This part is the air duct and motor mount of a 60 mm square, 38 mm deep server fan; 200,000 a year, V-0, air up to 60 °C. Datum is the axis and the inlet face, z = 0. A rotor of 27.9 mm tip radius turns from z = 3 to 20, its hub (radius 17) ending at z = 27. A brass tube's 11 mm head ends at z = 35. A 30.6 mm circuit board has a 1.8 mm notch at radius 15.4, 197°. Four 1.3 mm leads leave towards +Y, and a 30 mm label covers the outlet centre. A side cap pulls with 50 N on 1.6 mm ears with 5 x 3 mm slots at x = -27: y = 26.9 and -26.1 on the outlet face, 26.9 on the inlet face. An inlet guard's hooks pass at (25, 25), (25, -25) and (-25, -25), catching 4 mm deep; its 2.4 mm lug sits at x = 20 on the +Y edge. The guard is part of a carrier, which also has a plug holder at the +X, +Y corner and a latch at the -X, +Y corner. The 7 mm plug is centred on y = 24, z = 21, floats 1 mm each way and is pushed towards -X with 32 N; the holder's back bears on the outlet flange at x = 30.5, and its tenon enters that flange from behind, from about x = 28.3 outward, y = 28.7 to 30, up to z = 36. The latch's leg, from z = 12.4 to 28, slants at 48° and swings 9° inward until the duct stops it.

Stiffness, heat and V-0 point to PBT-GF30, injection moulded round the brass tube so that the bearings' seat needs no later machining. The duct opens both ways from z = 28, by 0.6° towards the inlet and in a flare towards the outlet. Five leaning vanes begin there, and the wall behind each vane is filled in so that the tool can open. The throat is 28.5 mm in radius there and 28.58 mm at the blades' trailing edge, which leaves a 0.68 mm tip gap.

Between two 4 mm flanges the duct wall is 1.8 mm thick at the throat and about 1.6 mm near the inlet; four slides form this waist. In the middle of each side the 60 mm square trims the wall to 1.5 mm and 1.25 mm, and the flat that stops the latch leaves 1.1 mm, the thinnest place between the flanges. The motor base is a ribbed cup whose boss grips the tube's head from z = 30.8 to 35. A 1.6 mm key in it turns the board to the leads' notch, and a window and a forked rib lead the wires out and hold them.

Ramped pegs 0.7 mm high let the cap's ears slide on and then catch. The hooks get 4.3 mm holes. The lug gets a 2.6 mm notch, so that it, not the hooks, takes side loads.

The model, in FreeCAD:

```python
"""Frame."""

import FreeCAD as App
import Part
from FreeCAD import Vector
from math import cos, degrees, radians, sin, tan

DRAFT = 0.6
SLOPE = tan(radians(DRAFT))
BLEND = 0.6
SIDE, DEPTH, CORNER_R = 60, 38, 4
HALF = SIDE / 2
TOP = 31.8  # the outlet flange stands higher and screens the latch
FLANGE, WALL = 4, 1.8
THROAT_R, MOUTH_R, INLET_R, FLAT, RIM_R = 28.5, 32.4, 31.5, 28.7, 33.8
BASE_R, BASE_WALL, WELL_R, BOSS_R = 17.3, 1.5, 6.5, 7.2
VANES, VANE_Z, VANE_AT, VANE_LEAN = 5, 28, 41.5, 11.5
VANE_RADII, VANE_BOW = (16.5, 24, 33.5), (-2, 13.5, 36)
EAR = 1.6
EAR_Z = DEPTH - EAR
PEG_X, PEG_Y, PEG_H, SLOT_L, SLOT_W = -27, (26.9, -26.1), 0.7, 5, 3
POCKETS = ((37.5, 45, 2.4), (38.4, -45, 3.4))  # radius, angle, width
POCKET_L, POCKET_DEEP = 5, 2.8
PAD_Y, PAD_H = (17.5, 22), 0.5
SLIT_W, SLIT_Y = 27, (29.7, 30.3)
WINDOW_X, WINDOW_Z, NOTCH_AT, NOTCH_W = (15.3, 22), 29.5, 25, 7.4
HOLE_PITCH, HOLE_D = 50, 4.3  # for the carrier's hooks, in the inlet flange
CLAMP_X, CLAMP_Y, CLAMP_Z, CLAMP_W, PINCH = 21.3, (22.4, 29), 27, 4.5, 0.2  # the leads' clamp
KEY_R, KEY_AT, KEY_D = 15.4, 197, 1.6  # the board's key
LABEL_T = 0.2
RECESS_D = 32
BOARD_Z = 30.5
BOSS_Z = BOARD_Z + 0.3  # the stator seats on the tube's step alone
TUBE_Z = 12.5
TUBE_L = 22.5
TUBE_HEAD_D = 11
TUBE_END = TUBE_Z + TUBE_L
HOOK_AT = (0, 180, 270)
LATCH_Z = (12.4, 28)
LATCH_SWING = 9
STOP_R = 29.8
TAB_SLANT = 48
HOLDER_Z = 36
TENON_X, TENON_Y = 28, 28.4
LUG_X, LUG_W, LUG_PLAY = 20, 2.4, 0.1
PLAY = 0.2
PLUG_Y = 24
PLUG_Z = 21
PLUG_W = 7
FLOAT = 1
LEAD_D = 1.3

ORIGIN = Vector(0, 0, 0)
X_AXIS, Y_AXIS, Z_AXIS = Vector(1, 0, 0), Vector(0, 1, 0), Vector(0, 0, 1)
ALONG_Y = App.Rotation(X_AXIS, -90)  # lays a body's Z along Y


def polar(r, angle, z=0):
    return Vector(r * cos(radians(angle)), r * sin(radians(angle)), z)


def rounded(corners):
    """A face with corners (point, radius); radius 0 leaves a corner sharp."""
    bends = []
    for k, (p, radius) in enumerate(corners):
        if not radius:
            bends.append((p, None, p))
            continue
        u = (corners[k - 1][0] - p).normalize()
        v = (corners[(k + 1) % len(corners)][0] - p).normalize()
        half = u.getAngle(v) / 2
        reach = radius / tan(half)
        middle = p + (u + v).normalize() * (radius / sin(half) - radius)
        bends.append((p + u * reach, middle, p + v * reach))
    edges = []
    for k, (start, middle, end) in enumerate(bends):
        edges.append(Part.LineSegment(bends[k - 1][2], start).toShape())
        if middle:
            edges.append(Part.Arc(start, middle, end).toShape())
    return Part.Face(Part.Wire(edges))


def turned(*points):
    """A body of revolution about Z through corners (r, z), or (r, z, radius) if rounded."""
    section = rounded([(Vector(r, 0, z), radius[0] if radius else 0) for r, z, *radius in points])
    return section.revolve(ORIGIN, Z_AXIS, 360)


def block(x, y, z):
    return Part.makeBox(x[1] - x[0], y[1] - y[0], z[1] - z[0], Vector(x[0], y[0], z[0]))


def prism(corners, along):
    return Part.Face(Part.makePolygon(corners + corners[:1])).extrude(along)


def frustum(*sections):
    """A body with flat sides through centred rectangles (x size, y size, z)."""
    wires = []
    for a, b, z in sections:
        corners = [Vector(x * a / 2, y * b / 2, z) for x, y in ((-1, -1), (1, -1), (1, 1), (-1, 1))]
        wires.append(Part.makePolygon(corners + corners[:1]))
    return Part.makeLoft(wires, True, True)


def slot(length, width, z=0):
    """A wire round a slot along X."""
    r = width / 2
    x = length / 2 - r
    a, b, c, d = Vector(x, -r, z), Vector(x, r, z), Vector(-x, r, z), Vector(-x, -r, z)
    return Part.Wire([
        Part.LineSegment(d, a).toShape(),
        Part.Arc(a, Vector(x + r, 0, z), b).toShape(),
        Part.LineSegment(b, c).toShape(),
        Part.Arc(c, Vector(-x - r, 0, z), d).toShape(),
    ])


def pattern(shape, count):
    return [shape.rotated(ORIGIN, Z_AXIS, 360 * k / count) for k in range(count)]


def fin(radii, rows):
    """A loft through rows (z, angles of one face, angles of the other), with one angle at each of three radii."""
    wires = []
    for z, first, second in rows:
        a = [polar(r, angle, z) for r, angle in zip(radii, first)]
        b = [polar(r, angle, z) for r, angle in zip(radii, second)]
        end = polar(radii[2], (first[2] + second[2]) / 2, z)
        wires.append(Part.Wire([
            Part.Arc(a[0], a[1], a[2]).toShape(),
            Part.Arc(a[2], end, b[2]).toShape(),
            Part.Arc(b[2], b[1], b[0]).toShape(),
            Part.LineSegment(b[0], a[0]).toShape(),
        ]))
    return Part.makeLoft(wires, True, False, False, 8)


def aside(radii, angles, mm):
    return [a + degrees(mm / r) for r, a in zip(radii, angles)]


def foil(radii, rows):
    """A blade or vane from rows (z, angles of its middle, width round the axis)."""
    return fin(radii, [(z, aside(radii, mid, -w / 2), aside(radii, mid, w / 2)) for z, mid, w in rows])


def lee(radii, rows):
    """What a blade or vane covers, seen from its first edge: the walls there are drafted the other way."""
    z0, edge, w = rows[0]
    return fin(radii, [(z, aside(radii, edge, -w / 2 - 0.2 - 0.05 * abs(z - z0)), mid) for z, mid, _ in rows])


STEPS = (0, 0.25, 0.5, 0.75, 1)
VANE = [(DEPTH - (DEPTH - VANE_Z) * t, [VANE_AT + a + VANE_LEAN * t * (1 + t) / 2 for a in VANE_BOW], 1.3 + 1.8 * t * (1 - t)) for t in STEPS]


def outline(top=HALF, inset=0):
    side, high = HALF - inset, top - inset
    return rounded([
        (Vector(-side, -side, 0), 0),
        (Vector(side, -side, 0), CORNER_R - inset),
        (Vector(side, high, 0), 0),
        (Vector(-side, high, 0), 0),
    ])


def duct():
    """The air's way, with the walls filled in behind each vane."""
    throat = lambda z: THROAT_R + (VANE_Z - z) * SLOPE
    wide = 2 * (FLAT + VANE_Z * SLOPE)
    flats = frustum((wide, wide, 0), (2 * FLAT, 2 * FLAT, VANE_Z), (wide, wide, 2 * VANE_Z))
    return (
        turned((BASE_R + 0.1, VANE_Z), (THROAT_R - 0.1, VANE_Z), (MOUTH_R, DEPTH), (BASE_R - 0.05, DEPTH))
        .cut(pattern(lee(VANE_RADII, VANE), VANES))
        .fuse(turned((0, 0), (INLET_R, 0), (throat(3), 3, 3), (throat(DEPTH), DEPTH), (BASE_R + 0.3, DEPTH), (BASE_R + 0.15, VANE_Z), (0, VANE_Z)))
        .common(flats)
    )


def lead_clamp():
    """A forked rib behind the window: the four leads are pressed into it one above another."""
    (floor, top), gap = CLAMP_Y, LEAD_D - PINCH
    length = top - 17
    narrowing = 2 * length * SLOPE
    rib = frustum((CLAMP_W, 1.8, 0), (CLAMP_W - narrowing, 1.8 - narrowing, length))
    rib.Placement = App.Placement(Vector(CLAMP_X, 17, CLAMP_Z), ALONG_Y)
    edge = [(gap / 2 - 0.03, 0), (gap / 2 + 0.03, top - floor - 1), (gap / 2 + 0.5, top - floor)]
    corners = edge + [(-x, y) for x, y in reversed(edge)]
    fork = prism([Vector(CLAMP_X + x, floor + y, 0) for x, y in corners], Vector(0, 0, DEPTH))
    return rib.cut(fork)


def plug_ledge():
    """A web under the plug's tail, which shuts the plug in its holder."""
    length = PLUG_Y - PLUG_W / 2 - FLOAT - 8
    narrowing = 2 * length * SLOPE
    web = frustum((8, 1.5, 0), (8 - narrowing, 1.5 - narrowing, length))
    web.Placement = App.Placement(Vector(HALF - 1 - 8 / 2, 8, PLUG_Z), ALONG_Y)
    return web


def mortise():
    """For the holder's tenon, in the back of the outlet flange, with a flared mouth."""
    low, high, mouth = TENON_Y + 0.3, HALF + 0.1, DEPTH - FLANGE
    corners = [(low - 0.4, mouth - 0.2), (high + 0.4, mouth - 0.2), (high, mouth + 0.6), (high, HOLDER_Z + 0.3), (low, HOLDER_Z + 0.3), (low, mouth + 0.6)]
    return prism([Vector(TENON_X, y, z) for y, z in corners], Vector(3, 0, 0))


def frame_outside():
    duct_r, (root, tip) = THROAT_R + WALL, PAD_Y
    frame = outline().extrude(Vector(0, 0, DEPTH))
    # Outlet flange, with two pads
    flange = outline(TOP).extrude(Vector(0, 0, FLANGE)).translated(Vector(0, 0, DEPTH - FLANGE))
    corners = [(HALF, root), (HALF + PAD_H, tip - 1.5), (HALF + PAD_H, tip), (HALF, tip)]
    pad = prism([Vector(x, y, DEPTH) for x, y in corners], Vector(0, 0, -FLANGE))
    frame = frame.fuse(flange).fuse(pad).fuse(pad.mirror(ORIGIN, Y_AXIS))
    # The upper pad runs on under the holder and takes the plug's push; a ramp leads the holder on to it
    frame = frame.fuse(block((HALF, HALF + PAD_H), (tip, TENON_Y - PLAY), (DEPTH - FLANGE, HOLDER_Z)))
    ramp = prism(
        [Vector(HALF + x, root, DEPTH - FLANGE + z) for x, z in ((0, 0), (1, 0), (1, 1.2))],
        Vector(0, TOP - root, 0),
    )
    frame = frame.cut(ramp)
    # Waist between the flanges, and room for the holder's tenon
    frame = frame.cut(turned((duct_r, FLANGE + 0.1, BLEND), (46, FLANGE - 0.2), (46, DEPTH - FLANGE + 0.2), (duct_r + 2.2, DEPTH - FLANGE - 0.1, BLEND), (duct_r, VANE_Z - 0.5, 5)))
    frame = frame.cut(mortise()).cut(block((TENON_X - PLAY, SIDE), (TENON_Y - PLAY, SIDE), (0, 2 * FLANGE)))
    # Notch in the inlet flange for the carrier's lug
    frame = frame.cut(block((LUG_X - LUG_W / 2 - LUG_PLAY, LUG_X + LUG_W / 2 + LUG_PLAY), (TENON_Y - PLAY, SIDE), (0, 2 * FLANGE)))
    frame = frame.fuse(lead_clamp()).fuse(plug_ledge())
    # Flat that stops the latch
    stop = block((STOP_R, duct_r + 2), (-8, 8), (LATCH_Z[0] - 0.5, LATCH_Z[1] + 0.5))
    return frame.cut(stop.rotated(ORIGIN, Z_AXIS, 90 + TAB_SLANT + LATCH_SWING))


def lead_notch():
    deep = DEPTH - WALL - VANE_Z
    flare = 2 * deep * tan(radians(1))
    return (
        frustum((2.8, NOTCH_W, 0), (2.8 + flare, NOTCH_W + flare, -deep))
        .translated(Vector(BASE_R - 1.2, 0, DEPTH - WALL))
        .rotated(ORIGIN, Z_AXIS, NOTCH_AT)
    )


def lead_window():
    width, height = WINDOW_X[1] - WINDOW_X[0], EAR_Z - 0.2 - WINDOW_Z
    flare = 2 * 16 * SLOPE
    window = frustum((width, height, 0), (width + flare, height + flare, 16))
    window.Placement = App.Placement(Vector(WINDOW_X[0] + width / 2, 17, WINDOW_Z + height / 2), ALONG_Y)
    return window


def peg():
    ramp = prism(
        [Vector(x, -SLOT_L, z) for x, z in ((0.2, PEG_H), (-1.8, PEG_H - 0.8), (-1.8, PEG_H))],
        Vector(0, 2 * SLOT_L, 0),
    )
    return (
        Part.Face(slot(SLOT_L - 2 * PLAY, SLOT_W - 2 * PLAY))
        .extrude(Vector(0, 0, PEG_H))
        .rotated(ORIGIN, Z_AXIS, 90)
        .cut(block((-SLOT_W / 2, SLOT_W / 2), (-0.5, 0.5), (0, PEG_H)))
        .cut(ramp)
    )


floor = DEPTH - WALL
frame = frame_outside().cut(duct().cut(pattern(foil(VANE_RADII, VANE), VANES)))

# Motor base: a ribbed cup with a boss round the bearing tube
frame = frame.cut(turned((BASE_R - BASE_WALL + 0.1, VANE_Z), (BASE_R - BASE_WALL, floor, BLEND), (WELL_R + BASE_WALL + 0.1, floor, BLEND), (WELL_R + BASE_WALL, floor - 2),
                         (BOSS_R + 0.1, floor - 2.8), (BOSS_R, BOSS_Z), (0, BOSS_Z), (0, VANE_Z)))
rib = (
    frustum((9, 1, 0), (9 - 4 * SLOPE, 1 - 4 * SLOPE, -2))
    .translated(Vector(11.7, 0, floor))
    .rotated(ORIGIN, Z_AXIS, VANE_AT + VANE_LEAN)
)
frame = frame.fuse(pattern(rib, VANES))

# Key that turns the board, and so the stator, to the leads' notch
key_h = floor - VANE_Z - 0.5
key_tip = KEY_D - 2 * key_h * SLOPE
key = (
    Part.makeLoft([slot(0.4 + KEY_D, KEY_D), slot(0.4 + key_tip, key_tip, -key_h)], True, True)
    .translated(Vector(KEY_R + 0.2, 0, floor))
    .rotated(ORIGIN, Z_AXIS, KEY_AT)
)
frame = frame.fuse(key)
frame = frame.cut(turned((0, BOSS_Z), (TUBE_HEAD_D / 2, BOSS_Z), (TUBE_HEAD_D / 2, TUBE_END), (WELL_R - 0.1, TUBE_END), (WELL_R, DEPTH - LABEL_T),
                         (RECESS_D / 2, DEPTH - LABEL_T), (RECESS_D / 2, DEPTH), (0, DEPTH)))

# Notch and window for the leads
frame = frame.cut(lead_notch()).cut(lead_window())

# A slit parts the top strip from the duct, whose wall stands back there
frame = frame.cut(block((-SLIT_W / 2, SLIT_W / 2), SLIT_Y, (DEPTH - FLANGE, DEPTH)))
setback = prism(
    [
        Vector(-SLIT_W / 2 - 1.3, FLAT, DEPTH),
        Vector(SLIT_W / 2 + 1.3, FLAT, DEPTH),
        Vector(SLIT_W / 2, SLIT_Y[1], DEPTH),
        Vector(-SLIT_W / 2, SLIT_Y[1], DEPTH),
    ],
    Vector(0, 0, -1),
)
frame = frame.cut(setback)

# Seats and ramped pegs for the cap's ears
rim = Part.makeCylinder(RIM_R, EAR, Vector(0, 0, EAR_Z))
frame = frame.cut(block((-SIDE, 0), (-SIDE, SIDE), (EAR_Z, DEPTH)).cut(rim))
for y in PEG_Y:
    frame = frame.fuse(peg().translated(Vector(PEG_X, y, EAR_Z)))
frame = frame.fuse(peg().rotated(ORIGIN, X_AXIS, 180).translated(Vector(PEG_X, PEG_Y[0], 0)))

# Corner pockets, pockets behind the pads, and hook holes
inside = outline(TOP, 1).extrude(Vector(0, 0, DEPTH))
for radius, angle, width in POCKETS:
    pocket = block(
        (radius - width / 2, radius + width / 2), (-POCKET_L / 2, POCKET_L / 2), (DEPTH - POCKET_DEEP, DEPTH)
    ).rotated(ORIGIN, Z_AXIS, angle)
    frame = frame.cut(pocket.common(inside))
pad_corners = [(-0.7, -4.2), (0, 0), (2, 0), (2, 0.9), (-1.6, 0.9), (-2.4, 0.2), (-2.4, -1.7)]
pad_pocket = prism([Vector(HALF - 1 + x, PAD_Y[1] + y, DEPTH) for x, y in pad_corners], Vector(0, 0, -EAR))
frame = frame.cut(pad_pocket).cut(pad_pocket.mirror(ORIGIN, Y_AXIS))
hook_holes = [
    Part.makeCylinder(HOLE_D / 2, FLANGE + 0.5, polar(HOLE_PITCH / 2 / cos(radians(45)), a + 45)) for a in HOOK_AT
]
frame = frame.cut(hook_holes)

result = frame.removeSplitter()
Part.show(result)
```
